A tension spring lifts the steering tiller of our walk-behind machine whenever the driver lets go. We need the piece that holds the spring's lower hook.

It sits on a fixed round bar, 16 mm in diameter, that spans 42 mm between two cheeks. The hook's point of pull is 20 mm from the bar's axis, toward the spring, in the middle of the span. The hook is bent from 5 mm wire. The pull reaches about 1.1 kN with the tiller fully down, and its direction stays within 6 degrees of the line from bar to hook.

The piece must not turn or slide on the bar. It works outdoors and is loaded each time somebody drives off. Quantity: 120 a year.

The pull stays in the tab's plane and nearly in line with bar and hook, so a flat tab is enough and sees hardly any bending.

It is laser cut from 6 mm S355 and welded to the bar, which stops it turning and sliding. The 16.2 mm hole slips over the bar, and about 6 mm of steel surrounds it for the weld. The hook's hole is 7.5 mm, so that the 5 mm wire can be threaded through and can settle. The nose round it has a radius of 9 mm, which leaves 5.25 mm each side. At 1.1 kN those two sides see about 17 MPa, low enough for a load that comes back with every start.

Straight flanks join the two rounds, so the tab has no notch. Paint protects it with the rest of the weldment.

CAD program (CadQuery, mm):

```python
"""Spring anchor. The origin is the centre of the hook's hole, on one face of the tab; the bar's axis is at x = -20."""

import math
import cadquery as cq

FOOT_T = 6
TILLER_STOP_D = 16
ANCHOR_L, HOOK_HOLE, HOOK_EYE_R = 20, 7.5, 9


def sin(a):
    return math.sin(math.radians(a))


def cos(a):
    return math.cos(math.radians(a))


def polar(r, a, centre=(0, 0)):
    return centre[0] + r * cos(a), centre[1] + r * sin(a)


def make_spring_anchor():
    bar = (-ANCHOR_L, 0)
    bar_r = TILLER_STOP_D / 2 + FOOT_T
    side = math.degrees(math.acos((bar_r - HOOK_EYE_R) / ANCHOR_L))
    return (
        cq.Workplane("XY")
        .moveTo(*polar(HOOK_EYE_R, -side))
        .threePointArc((HOOK_EYE_R, 0), polar(HOOK_EYE_R, side))
        .lineTo(*polar(bar_r, side, bar))
        .threePointArc((-ANCHOR_L - bar_r, 0), polar(bar_r, -side, bar))
        .close()
        .extrude(FOOT_T)
        .faces(">Z")
        .workplane(origin=(0, 0, 0))
        .hole(HOOK_HOLE)
        .pushPoints([bar])
        .hole(TILLER_STOP_D + 0.2)
    )


result = make_spring_anchor()
```
